Under a training platform's plywood floor run six long joists, thirty a year, each of which may have to take 2.5 kN at any point, from a person on the floor's edge beyond it. Measured from the platform's front edge, with its rear edge at 3,050 mm, each joist stands on 30 mm square steel legs at 380, 1,540 and 2,735 mm, and four of them take the floor's 4.2 mm tapping screws at 50, 1,150, 1,250, 2,110 and 3,010; the legs end 60 mm below the plywood. The two joists beside the central trench also hold cover cassettes against their trench-side face by M6 screws at 75, 265, 2,795 and 2,985 mm, 30 mm below the plywood, and joists must be interchangeable between left and right.

Legs and plywood fix the height at 60 mm. A 40 × 60 × 1.5 mm steel tube fills it, sawn to 3,030 mm so that each end stays 10 mm inside the platform's edge.

The worst place is the front overhang: 2.5 kN × 370 mm = 925 N·m, over a modulus of about 4,800 mm³, gives 193 MPa against a yield of 235 MPa.

The cassette screws should clamp one wall only, or they would crush the tube. The trench-side wall has 6.6 mm holes, and the far wall has 24 mm holes through which screw and driver pass. All lie at mid-height, where they cost almost no bending strength.

The 3.3 mm pilot holes are drilled in both top and bottom. Turned over, the same joist then serves the other side of the trench. All six get the full pattern, so there is only one part to make and stock.

The part in CadQuery (millimetres):

```python
"""Deck joist. y = 0 lies 1110 behind the platform's front edge, and z = 0 at the joist's mid-height. Its -x wall looks to the trench; it has pilot holes in top and bottom, and is turned over for the other side."""

import cadquery as cq

SIDES = (-1, 1)
CLEAR = {3: 3.4, 4: 4.5, 5: 5.5, 6: 6.6, 8: 9, 10: 11, 12: 13.5}
SHEET_PILOT = 3.3
DECK_Y = (-1110, 1940)
TRENCH_Y = (-1050, 1890)
JOIST = (40, 60, 1.5)
JOIST_INSET = 10
DECK_SCREWS_Y = {"front": (-1060, 40), "rear": (140, 1000, 1900)}
CASSETTE_SCREWS = (15, 205)
CASSETTE_ACCESS = 24  # a cassette's screws and their driver pass a joist's outer wall, and clamp its inner wall only


def steel_tube(w, h, wall, limits):
    """Cold-formed hollow section, EN 10219."""
    low, high = limits
    plane = cq.Workplane("XZ", origin=(0, low, 0))
    outer = plane.rect(w, h).extrude(low - high).edges("|Y").fillet(2 * wall)
    inner = plane.rect(w - 2 * wall, h - 2 * wall).extrude(low - high).edges("|Y").fillet(wall)
    return outer.cut(inner)


screws_y = sum(DECK_SCREWS_Y.values(), ())
bolts = [(end - s * y, 0) for s, end in zip(SIDES, TRENCH_Y) for y in CASSETTE_SCREWS]

pilots = (
    cq.Workplane("XY")
    .pushPoints([(0, y) for y in screws_y])
    .circle(SHEET_PILOT / 2)
    .extrude(JOIST[1], both=True)
)
bolt_holes = cq.Workplane("YZ").pushPoints(bolts).circle(CLEAR[6] / 2).extrude(-JOIST[0])
access_holes = cq.Workplane("YZ").pushPoints(bolts).circle(CASSETTE_ACCESS / 2).extrude(JOIST[0])

result = (
    steel_tube(*JOIST, (DECK_Y[0] + JOIST_INSET, DECK_Y[1] - JOIST_INSET))
    .cut(pilots)
    .cut(bolt_holes)
    .cut(access_holes)
)
```
